This part hangs from the pan motor and holds the camera ball at both sides. Origin: the ball's centre; x along the tilt axis, z up.

The ball has an 86 mm radius with flat sides at x = ±48. Its lens hoods, within x = ±39, swing up in front to y = -56, z = 80. The pan rotor's face is at z = 130, with a 13 mm bore and four M3 threads on a 30 mm circle; a soft bush, 10 mm across, sits on the axis there. The neck passes a 66 mm hole near z = 119 and sways 5 mm.

The tilt motor bolts on at x = 50: four M3 on 28 mm, cable through the middle. At x = -56 a trunnion seats, with a 23 mm pilot and three M3 on 34 mm. Round caps screw on at x = ±56, y = ±40. A 4 mm cable runs down each side. The ball weighs 0.85 kg. 60 a year, in rain.

Hidden cable ways and a spherical inside make this a sintered PA12 part, painted.

A hoop with 88 mm inner and 98 mm outer radius passes over the ball with 2 mm of air. It is 58 mm wide, so it ends at y = -29 and the hoods, at y = -56, stay clear. Each side ends in a round arm 6 mm thick, from x = 50 to 56, 2 mm off the ball's flat.

The neck is 52 mm across, which leaves 7 mm all round in the hole for 5 mm of sway. It is bored to 46 mm, so the four motor screws go in from below through a 4 mm top. A 12.9 mm spigot centres it in the rotor.

A curved 4.4 mm channel in each shoulder takes a cable from the neck to the arm's outside. Caps and trunnion screw into M3 inserts. At 3 g the ball pulls only 25 N; these sections are for stiffness, so that the picture stays still.

CAD program (build123d, mm):

```python
"""Gimbal yoke."""

import math
from build123d import *

FIT = 0.2
LEAD_IN = 0.6
CLEAR = {3: 3.4, 4: 4.5, 5: 5.5}  # clearance holes
BALL_R = 86
ARM_X, ARM_T, YOKE_R, YOKE_HALF_W, YOKE_SHOULDER_X, NECK_D, NECK_TOP, NECK_FLANGE = 50, 6, 98, 29, 62, 52, 130, 4
NECK_PILOT_L = 3
SLIP_BUSH_D = 10
CHEEK_X, CHEEK_SCREW_Y = ARM_X + ARM_T, 40
YOKE_CHANNEL = [(18, 92), (42, 83.5), (53.5, 75.5), (57.5, 64), (60, 52)]  # x, z
PAN_MOTOR, TILT_MOTOR = (63, 24, 13, 38, 30), (47, 22, 7, 28, 20)  # across, high, bore, hole circles of stator and rotor
TRUNNION_PILOT_D = 23
TRUNNION_PCD = 34
UP = (Align.CENTER, Align.CENTER, Align.MIN)


def circle_of(pcd, count=4, start=45):
    return [(pcd / 2 * math.cos(a), pcd / 2 * math.sin(a)) for a in (math.radians(start + 360 / count * k) for k in range(count))]


def block(x=(-2000, 2000), y=(-2000, 2000), z=(-1000, 1000)):
    return Solid.make_box(x[1] - x[0], y[1] - y[0], z[1] - z[0], Plane((x[0], y[0], z[0])))


def rod(start, end, d):
    way = Vector(end) - Vector(start)
    return Solid.make_cylinder(d / 2, way.length, Plane(start, z_dir=way))


def turned(profile, place=Location()):
    """A body of revolution about the place's z; profile: (radius, z)."""
    return place * Solid.revolve(Face(Wire.make_polygon([(r, 0, z) for r, z in profile])), 360, Axis.Z)


def seat(place, d, depth, lead_in=LEAD_IN):
    """A bore down the place's z, with a lead-in at its mouth."""
    r = d / 2
    return turned([(0, 0.5), (r + lead_in + 0.5, 0.5), (r, -lead_in), (r, -depth), (0, -depth)], place)


def post(place, d, low, high):
    return place * rod((0, 0, low), (0, 0, high), d)


PORT = Rot(0, 90, 0)
CHEEK_SCREWS = [Pos(0, y, 0) for y in (CHEEK_SCREW_Y, -CHEEK_SCREW_Y)]
CHEEKS = [Rot(0, 0, turn) * Pos(CHEEK_X, 0, 0) * PORT for turn in (0, 180)]  # motor side, bearing side


def globe(r):
    return PORT * Solid.make_sphere(r)


def yoke_channel(side):
    path = Edge.make_spline([Vector(side * x, 0, z) for x, z in YOKE_CHANNEL])
    return Solid.sweep(Face(Wire.make_circle(2.2, Plane(path @ 0, z_dir=path % 0))), path)


CHEEK_R = math.sqrt(BALL_R ** 2 - CHEEK_X ** 2)

motor_side, bearing_side = CHEEKS
with BuildPart() as yoke:
    add(globe(YOKE_R) & block((-YOKE_SHOULDER_X, YOKE_SHOULDER_X), (-YOKE_HALF_W, YOKE_HALF_W), (44, 200)))
    add(post(Location(), NECK_D, BALL_R - 5, NECK_TOP))
    add(globe(BALL_R + 2) & block(x=(-ARM_X, ARM_X)), mode=Mode.SUBTRACT)
    for side, cheek in zip((1, -1), CHEEKS):
        add(globe(BALL_R) & block(x=sorted((side * ARM_X, side * CHEEK_X))))
        add(post(cheek, 2 * CHEEK_R + 0.8, 0, 20), mode=Mode.SUBTRACT)
        add([post(cheek * place, 4, -ARM_T - 1, 1) for place in CHEEK_SCREWS], mode=Mode.SUBTRACT)
        add(yoke_channel(side), mode=Mode.SUBTRACT)
    add(post(Location(), NECK_D - 6, BALL_R - 10, NECK_TOP - NECK_FLANGE), mode=Mode.SUBTRACT)
    with Locations((0, 0, NECK_TOP)):
        Cylinder((PAN_MOTOR[2] - FIT / 2) / 2, NECK_PILOT_L, align=UP)  # centres the yoke in the pan rotor's bore
        chamfer(yoke.edges().group_by(Axis.Z)[-1], LEAD_IN / 2)
        Hole(SLIP_BUSH_D / 2, 10)
        with Locations(*circle_of(PAN_MOTOR[4])):
            Hole(CLEAR[3] / 2, 10)
    add([post(motor_side, 10, -ARM_T - 1, 1), *(post(motor_side * Pos(x, y), CLEAR[3], -ARM_T - 1, 1) for x, y in circle_of(TILT_MOTOR[3]))], mode=Mode.SUBTRACT)
    add([seat(bearing_side, TRUNNION_PILOT_D + FIT, ARM_T + 1), *(post(bearing_side * Pos(x, y), 4, -ARM_T - 1, 1) for x, y in circle_of(TRUNNION_PCD, 3, 0))], mode=Mode.SUBTRACT)

result = yoke.part
```
